- This part lies on the end face of a motor's stator pack and keeps the coils off the sharp steel edges where they leave the slots.
- The pack has a 60 mm bore and 36 slots, the first centred at 5°, then every 10°. Teeth are 2.6 wide with parallel sides; slots run from radius 32 to 44 and open to the bore through 2.2 mm mouths.
- Wires of 0.8 mm are laid in from the bore after the part is in place.
- The rotor, 58.8 across, passes through it.
- The housing around it is bored 102 or wider.
- 291 V winding on a 600 V link, at up to about 115 °C; impregnating varnish follows.
- 12,000 a year, one for each end.

It is a flat insulating washer with 36 windows, so I blank it from 1 mm polyester sheet with a hardened punch and die. A steel-rule die is cheaper, but it holds only about ±0.3 mm, and the windows cover the steel edges by just 0.2, so some edges would lie bare. A matched punch and die holds about ±0.05, and 12,000 parts a year pay for it.

Each window is 0.2 mm smaller than the slot on its three closed sides. The plastic therefore stands proud of the steel edge, and a wire pulled tight bends over plastic. The strips over the teeth come out 3.0 wide.

The windows stay open to the bore. Closed ones would block the wires, which come in from there. At the mouths the opening is 2.6, wider than the steel's 2.2, so the insulator never catches a wire.

The outside is 101, to clear the 102 housing, and the bore is 60.4, just behind the steel's. The winding's varnish fixes it.

The part in build123d (millimetres):

```python
"""End insulator. Lies on each end of the pack, and keeps the coils off the slots' edges."""

import math
from build123d import *

STATOR_BORE = 60
SLOTS = 36
TOOTH_W = 2.6
SLOT_FILLET = 1.5
COPPER_R = 32
SLOT_R = 44
SLOT_PITCH = 360 / SLOTS
COIL_PLAY, INSULATOR_T, INSULATOR_D, INSULATOR_BORE = 0.2, 1, 101, 60.4


def slot_half(r, inset=0):
    """Half the width of a slot between parallel-sided teeth."""
    half = math.radians(SLOT_PITCH / 2)
    return r * math.tan(half) - (TOOTH_W / 2 + inset) / math.cos(half)


def mirrored(half):
    return [(x, -y, *rest) for x, y, *rest in half] + half[::-1]


def coil_points():
    return mirrored([(COPPER_R, slot_half(COPPER_R, COIL_PLAY)), (SLOT_R - COIL_PLAY, slot_half(SLOT_R - COIL_PLAY, COIL_PLAY))])


SLOT_ANGLES = [SLOT_PITCH * (k + 0.5) for k in range(SLOTS)]


def window_points():
    """A slot of the end insulator: open to the bore, for the wire."""
    return mirrored([(STATOR_BORE / 2 - 1, slot_half(COPPER_R, COIL_PLAY)), *[(x, y) for x, y in coil_points() if y > 0][::-1]])


with BuildSketch() as window:
    Polygon(*window_points(), align=None)
    fillet(window.vertices().group_by(Axis.X)[-1], SLOT_FILLET - COIL_PLAY)
with BuildPart() as insulator:
    with BuildSketch():
        Circle(INSULATOR_D / 2)
        Circle(INSULATOR_BORE / 2, mode=Mode.SUBTRACT)
        with PolarLocations(0, SLOTS, start_angle=SLOT_ANGLES[0]):
            add(window.sketch, mode=Mode.SUBTRACT)
    extrude(amount=INSULATOR_T)

result = insulator.part
```
